A flat 2.3 GHz antenna has four thin brass patches in front of an aluminium ground plate, 190 x 190. Something must hold the patches 5 mm off the plate without disturbing the radio waves. Datum: the plate's middle; x across, y down, mm.

The patches and their lines fill x ±70, y ±88.5, and are glued on. These stand on the plate and need room:
- M4 screw heads, 7.6 across, at (-76, 27) and (-14, 27);
- a cover's post, 13 across, at (27, -18);
- further posts, 13 across, at x ±88;
- the feed's pin at (29, 14), which is soldered to the brass after everything is glued.

A cover keeps off wind and dirt, so the only load is the brass's own weight. Quantity: 60 a year.

Foam is mostly air, so it hardly changes the patches' tuning, and a sheet 5 thick sets their distance everywhere at once. Separate posts would hold the brass flat too: it stands upright, and even lying down a patch 56 square and 0.5 thick, held at its corners, would sag only about 0.01. But they would be many pieces to place and glue, and the sheet is one.

The sheet is 150 x 180. That supports the patches to their edges, with 5 to spare at the sides and 1.5 above and below, and stays 6.5 clear of the posts at x ±88.

The cut-outs follow what stands on the plate: 14 across for the inner post and for the screw at the edge, where it becomes a notch, and 10 for the other screw. Round the feed's pin the hole is 40 across, so that the soldering iron's heat does not melt the foam; the brass bridges it.

A laser cuts outline and holes in one pass, with no tool to pay for.

CAD program (build123d, mm):

```python
"""Array spacer."""

from build123d import *

HEAD_TOP = 1300
HEAD_ARM_T = 12
ARRAY_W = 190
ARRAY_TOP = 1428
ARRAY_SCREWS_X, ARRAY_BOSS = (-76, -14), 7
SPACER_W, SPACER_L, SPACER_T, SOLDER_ROOM = 150, 180, 5, 40  # the foam keeps clear of the soldered feed
RECEIVER_FROM = 20
RECEIVER_H = 142
CUT = Mode.SUBTRACT


def plate(outline, thickness):
    with BuildPart() as part:
        extrude(outline, thickness / 2, both=True)
    return part.part


ARRAY_MIDDLE = ARRAY_TOP - ARRAY_W / 2
CORNER = ARRAY_W / 2 - ARRAY_BOSS
RECEIVER_END = RECEIVER_H - ARRAY_W / 2
ARM_SCREWS = [(x, ARRAY_MIDDLE - HEAD_TOP - HEAD_ARM_T / 2) for x in ARRAY_SCREWS_X]
HOUSING_SCREWS = [(CORNER, -CORNER), (RECEIVER_FROM + ARRAY_BOSS, -18), (CORNER, RECEIVER_END - ARRAY_BOSS)]
LEAD_THROUGH = (RECEIVER_FROM + 9, 14)

with BuildSketch() as outline:
    RectangleRounded(SPACER_W, SPACER_L, 6)
    with Locations(ARM_SCREWS[0], HOUSING_SCREWS[1]):
        Circle(ARRAY_BOSS, mode=CUT)
    with Locations(ARM_SCREWS[1]):
        Circle(5, mode=CUT)
    with Locations(LEAD_THROUGH):
        Circle(SOLDER_ROOM / 2, mode=CUT)

result = plate(outline.sketch, SPACER_T)
```
